This is the fixed core of a fire nozzle: 20 l/s at 0.6 MPa, 1.0 MPa at most, water or foam, 300 a year. Zero is the supply spigot's shoulder, with the jet forward. The spigot has an M72 x 2 thread to 17 mm, then a 67.9 mm nose with an O-ring to 29.5 mm. The core must clamp a block, 28 mm thick with a 79.1 mm bore, against the shoulder. A flow straightener, 67.08 mm across and 22 mm long, is pressed in from 30 mm. A baffle with a 45 degree cone, 42 mm across at 128.8 mm, hangs in the outlet; the gap round it should be about 580 mm². Outside slides a sleeve with bores of 73.1 and 84.6 mm. Its inner step stops at 65 mm when drawn back and travels 24 mm forward. A PTFE band in its larger bore runs between 31 and 60 mm. The other band (4 x 1.55 mm) and a 3 mm O-ring belong on the core.

Every surface is round about one axis, so the body is turned from 6061-T6 and anodised against water and foam.

At the back it screws onto the spigot. Its end stops 0.5 mm short of the shoulder, so a step from 79 to 84 mm clamps the block. Pressure pulls here with at most 1.0 × π/4 × 68² = 3.6 kN, or 5 MPa in the thin ring over the thread's relief.

Inside, a 67 mm seat grips the straightener. A 62 mm bore then narrows to a 42 mm throat and opens again at 45 degrees, parallel to the baffle. The throat's lip is at 122 mm, 6.8 mm behind the matching point of the baffle, so the gap is 6.8 × sin 45° = 4.8 mm and its area 583 mm².

Outside, the 84 mm part runs from 28 to 65 mm: it carries the sleeve's band over its whole travel and ends as its stop. Forward of it, 72.5 mm leaves 0.3 mm of play all round, with grooves for band and O-ring.

The model, in CadQuery:

```python
"""Nozzle body. z runs forward along the jet, and the spigot's shoulder, the brief's zero, lies at z = 130."""

import cadquery as cq

BLOCK_FROM = 130
BLOCK_TO = 158
BODY_D = 84
BODY_FACE = 264
SLIDE_BORE = 73.1
NOZZLE_THREAD, NOZZLE_PITCH, NOZZLE_THREAD_END, NOZZLE_RELIEF, BODY_SEAT, BODY_BORE, SPIGOT_SEAT, SPIDER_SEAT = 72, 2, 147, 4, 79, 62, 68, 67
SPIDER_FROM = 160
SPIDER_L = 22
THROAT_D = 42
THROAT_END = 252
CONE_FROM = 226
SLIDE_PLAY = 0.6
SKIRT_END = 217
STROKE_BACK = 22
BAND_W = 4
BAND_T = 1.55
BAND_PLAY = 0.1
BAND_END_PLAY = 0.2
NOSE_BAND_Z = 260
SLIDE_GROOVE = (67.8, 250, 254)  # diameter, from z, to z


def radii(corners):
    return [(d / 2, z) for d, z in corners]


def turned(corners):
    """A turned piece, its half section through corners (diameter, z)."""
    return cq.Workplane("XZ").polyline(radii(corners)).close().revolve(360, (0, 0, 0), (0, 1, 0))


def ring(bore, d, z0, z1):
    return turned([(bore, z0), (d, z0), (d, z1), (bore, z1)])


BODY_FROM, BODY_STEP, SPIDER_TO, SLIDE_D = BLOCK_FROM + 0.5, SKIRT_END - STROKE_BACK, SPIDER_FROM + SPIDER_L, SLIDE_BORE - SLIDE_PLAY
RELIEF_END = NOZZLE_THREAD_END + NOZZLE_RELIEF
BODY_RELIEF = (NOZZLE_THREAD + 0.5, NOZZLE_THREAD_END, RELIEF_END)
NOSE_BAND = (SLIDE_BORE - BAND_PLAY - 2 * BAND_T, NOSE_BAND_Z - (BAND_W + BAND_END_PLAY) / 2, NOSE_BAND_Z + (BAND_W + BAND_END_PLAY) / 2)
SEAT_CHAMFER, STEP_CHAMFER, FACE_CHAMFER = 0.7, 1, 0.5

body = turned([
    (NOZZLE_THREAD, BODY_FROM),
    (BODY_SEAT - 2 * SEAT_CHAMFER, BODY_FROM),
    (BODY_SEAT, BODY_FROM + SEAT_CHAMFER),
    (BODY_SEAT, BLOCK_TO),
    (BODY_D, BLOCK_TO),
    (BODY_D, BODY_STEP - STEP_CHAMFER),
    (BODY_D - 2 * STEP_CHAMFER, BODY_STEP),
    (SLIDE_D, BODY_STEP),
    (SLIDE_D, BODY_FACE - FACE_CHAMFER),
    (SLIDE_D - 2 * FACE_CHAMFER, BODY_FACE),
    (THROAT_D + 2 * (BODY_FACE - THROAT_END), BODY_FACE),
    (THROAT_D, THROAT_END),
    (THROAT_D, THROAT_END - 4),
    (BODY_BORE, CONE_FROM),
    (BODY_BORE, SPIDER_TO),
    (SPIDER_SEAT, SPIDER_TO),
    (SPIDER_SEAT, SPIDER_FROM + 1.5),
    (SPIGOT_SEAT, SPIDER_FROM),
    (SPIGOT_SEAT, RELIEF_END + 2),
    (NOZZLE_THREAD - NOZZLE_PITCH, RELIEF_END),
    (NOZZLE_THREAD, RELIEF_END),
])
body = body.cut(ring(NOZZLE_THREAD - 1, *BODY_RELIEF))
for d, z0, z1 in (SLIDE_GROOVE, NOSE_BAND):
    body = body.cut(ring(d, SLIDE_BORE, z0, z1))

result = body
```
